Design the hinge pin for a small plastic robot track, 240,000 a year. It goes in by hand tool from the outer side and must stay there, yet a technician has to be able to push it out again from the inner side.

Depths are from the outer face of the outermost knuckle. That knuckle is 2.9 mm deep, with a 1.4 mm bore and a small lead-in. Behind it come eight more knuckles, alternately of the neighbouring link (bore 1.4 mm) and of the pin's own link (bore 1.3 mm), ending at 43 mm. The bores may be out of line by their play. Beside the outer knuckle a tab starts 1.2 mm from the pin's axis.

The track pulls with 15 N at most, and the neighbouring link swings on the pin all day. Dry rooms with dust.

A plain pin would wander out, and a clip on each one would be a second piece to fit 240,000 times. I let the outermost knuckle hold it. Under the head is a knurled neck, 2.5 mm long and 1.42 mm across, which stretches the 1.4 mm bore by 1.4 %. How hard it holds is to be tested.

The shank is 1.2 mm, free in all the other knuckles. Even on a single shear plane, 15 N / 1.13 mm² is only 13 MPa. The last millimetre tapers to 0.6 mm, so the point finds each bore although they don't quite line up.

The head is 2 mm across and 0.6 mm high. It stops the pin at depth and clears the tab by 0.2 mm. Below the head the pin is 42.5 mm long, so it ends 0.5 mm inside the inner edge, where a drift can push it out.

Headed wire suits the number. Stainless 304 takes the heading and needs no plating.

The model, in build123d:

```python
"""Track pin."""

from build123d import *

PIN_D, PIN_L, PIN_HEAD_D, PIN_HEAD_H = 1.2, 42.5, 2, 0.6
PIN_TIP_D, PIN_POINT = 0.6, 1  # the point finds each knuckle's bore
PIN_NECK_D, PIN_KNURL = 1.42, 2.5  # the neck is drawn at the mean diameter of its fine cross knurl
ON_FLOOR = (Align.CENTER, Align.CENTER, Align.MIN)
HANGING = (Align.CENTER, Align.CENTER, Align.MAX)
EDGE = 0.3  # lead-in chamfers

with BuildPart() as pin:
    Cylinder(PIN_D / 2, PIN_L - PIN_POINT, align=HANGING)
    with Locations((0, 0, -PIN_L)):
        Cone(PIN_TIP_D / 2, PIN_D / 2, PIN_POINT, align=ON_FLOOR)
    Cylinder(PIN_NECK_D / 2, PIN_KNURL, align=HANGING)
    with Locations((0, 0, -PIN_KNURL)):
        Cone(PIN_D / 2, PIN_NECK_D / 2, EDGE, align=HANGING)
    Cylinder(PIN_HEAD_D / 2, PIN_HEAD_H, align=ON_FLOOR)
    fillet(pin.edges().sort_by(Axis.Z)[-1], 0.3)

result = pin.part
```
